Below a shrink tunnel's belt, a pan of 165 °C air stands in a painted steel tub. The tub's floor must be shielded from it, one piece to each half; 600 pieces a year.

Datum: middle of the tub's floor; x along the belt, y across, in mm.

- Fit under the pan, which is 1430 x 428 with its underside 21.5 above the floor.
- Go in from above, through an opening 1472 x 434.
- Clear the pan's posts, 7.1 thick, at x 0 and ±357.5, y ±168.
- Let a blower unit 182 across come down at x ±357.5, y 0, through a 186 hole in the floor. Beside it, at y ±106, lie nut plates 106 long in x and 24 wide.
- Pass three sensors with packing rings 22 across: (-269.5, -110), (-445.5, 110) and (445.5, -110).
- It carries only a light board that stands across its outer end, and the pan shuts it off from the blown air.

What shapes this pad is the hardware that comes up through the floor. Glass wool can't be cut to such an outline and keep it, so I rout the pad from 20 mm ceramic fibre board. That leaves 1.5 mm under the pan. The board must be of the body-soluble kind (AES), as routing the common aluminosilicate kind frees fibres that may cause cancer.

It measures 735 x 432 mm: two of them pass the tub's opening with 2 mm to spare each way, and reach beyond the pan on all sides.

The window follows the blower. It is 186 mm wide at the middle and narrows to 110 mm beside the nut plates, which it clears by 2 mm. A plain rectangle of 186 x 240 mm would bare more of the hot pan's underside. Post holes are 14 mm; those at x 0 are halved by the joint.

One shape serves both halves, the second being turned over. Each therefore has all three 22 mm sensor holes, and three of the six stay empty. That is about 11 cm² in some 5600, which I accept to save a second pattern.

CAD program (OpenSCAD, mm):

```openscad
// Floor insulation. The half toward the infeed; the other is turned over.

$fn = 96;
eps = 0.01;

SIDES = [-1, 1];
TUB_L = 1500;
TUB_W = 534;
TUB_END_FLANGE = 14;
BOARD = 20;
PAN_L = 1430;
OVEN_X = TUB_L / 2 - TUB_END_FLANGE;
PAN_POST_Y = 168;
BLOWER_XS = [for (s = SIDES) s * PAN_L / 4];
BLOWER_HOLE = 186;
NUT_PLATE = [106, 24, 8];
NUT_PLATE_Y = 106;
SCROLL_OUTLET = [88, 110];
PROBE_AT = [BLOWER_XS[0] + SCROLL_OUTLET[0], -SCROLL_OUTLET[1]];
PHIALS_AT = [for (i = [0, 1]) [BLOWER_XS[i] + SIDES[i] * SCROLL_OUTLET[0], -SIDES[i] * SCROLL_OUTLET[1]]];
SENSORS_AT = concat([PROBE_AT], PHIALS_AT);
SENSOR_SEAL = 22;
PAN_POSTS = [for (x = [0, BLOWER_XS[1]], s = SIDES) [x, s * PAN_POST_Y]];  // the pan is fast on the first two, and slides on the others
RAIL_W = 50;
RAIL_OUT = TUB_W / 2;
RAIL_IN = RAIL_OUT - RAIL_W;

function reversed(v) = [for (i = [len(v) - 1 : -1 : 0]) v[i]];

// A closed outline from its half at +y.
function mirrored(corners) = concat([for (p = corners) [p[0], -p[1]]], reversed(corners));

// Cylinders along Z, through the board.
module holes(places, d) {
    for (p = places)
        translate([p[0], p[1], -eps])
            cylinder(d = d, h = BOARD + 2 * eps);
}

// A flat face through corners, which radius rounds.
module outline(corners, radius) {
    offset(r = -radius) offset(delta = radius)  // inner corners
        offset(r = radius) offset(delta = -radius)  // outer corners
            polygon(corners);
}

PAD_L = OVEN_X - 1;
PAD_W = 2 * RAIL_IN - 2;
PAD_CORNER = 6;
POST_HOLE = 14;
WINDOW_QUARTER = [
    [BLOWER_HOLE / 2, 38],
    [NUT_PLATE[0] / 2 + 2, 77],
    [NUT_PLATE[0] / 2 + 2, NUT_PLATE_Y + NUT_PLATE[1] / 2 + 2]
];
FLOOR_PAD_WINDOW = mirrored(concat([for (p = WINDOW_QUARTER) [-p[0], p[1]]], reversed(WINDOW_QUARTER)));

module pad() {
    difference() {
        translate([0, -PAD_W / 2, 0])
            cube([PAD_L, PAD_W, BOARD]);
        translate([BLOWER_XS[1], 0, -eps])
            linear_extrude(BOARD + 2 * eps)
                outline(FLOOR_PAD_WINDOW, PAD_CORNER);
        holes([for (p = SENSORS_AT) [abs(p[0]), p[1]]], SENSOR_SEAL);
        holes(PAN_POSTS, POST_HOLE);
    }
}

pad();
```
